Each fork tip carries a photoelectric sensor that looks ahead for obstacles. Design the piece that holds it and closes the tip: 600 a year.

Take y from the fork heel and z from the floor with the forks down, in mm. The fork is an inverted channel. Its top plate ends at y 960 and has its underside at z 80. Its sides end at y 956 and close in at 11 degrees each; at y 952 their inner faces are 80.2 apart. Their lower edges rise toward the tip and are at z 47 at y 940 and z 51 at y 952. Nothing may hang below them.

The sensor has an M12 x 1 body, 50 long. Its axis is central at z 66, and its face is at y 952. A nut can be reached from behind. Pallets get bumped, so the sensor must stay protected.

The tip's own steel does the protecting. With its face at y 952, the piece stands 8 mm behind the end of the top plate and 4 mm behind the sides, so a flat pallet face meets those first.

It is a small S355 plate, 80 x 28 x 12 mm, welded under the top plate. The 28 mm runs from z 52 to 80, just above the sides' rising edges, and leaves 8 mm of steel above and below the sensor.

The 12 mm thickness gives the M12 x 1 thread a full diameter of length. The sensor screws in until its face is flush, and its nut locks it from behind.

The ends are cut square. They fit the fork's sides at the front face and leave a gap of about 2 mm at the back, which saves bevelling them to 11 degrees. Laser cutting and one tapped hole finish the part.

CAD program (FreeCAD, mm):

```python
"""Fork nose, drawn lying flat: x is from the fork's middle, y is the height from the floor (the brief's z),
and z runs from the front face, at the brief's y 952 (nose_rear), back toward the heel."""

import math
import FreeCAD as App
import Part
from FreeCAD import Vector


def cos(degrees):
    return math.cos(math.radians(degrees))


def tan(degrees):
    return math.tan(math.radians(degrees))


fork_l = 960
fork_w = 180
fork_top = 88
fork_t = 8
fork_side_t = 20
taper_y = 800
taper_angle = 11
toe_z = 52
fork_nose_t = 12
sensor_z = 66
fork_under = fork_top - fork_t

side_end = fork_l - 4
nose_rear = side_end - 4

half = fork_w / 2 - (nose_rear - taper_y) * tan(taper_angle) - fork_side_t / cos(taper_angle)
plate = Part.makeBox(2 * half, fork_under - toe_z, fork_nose_t, Vector(-half, toe_z, 0))
plate = plate.cut(Part.makeCylinder(12 / 2, fork_nose_t, Vector(0, sensor_z, 0)))

result = plate
Part.show(result)
```
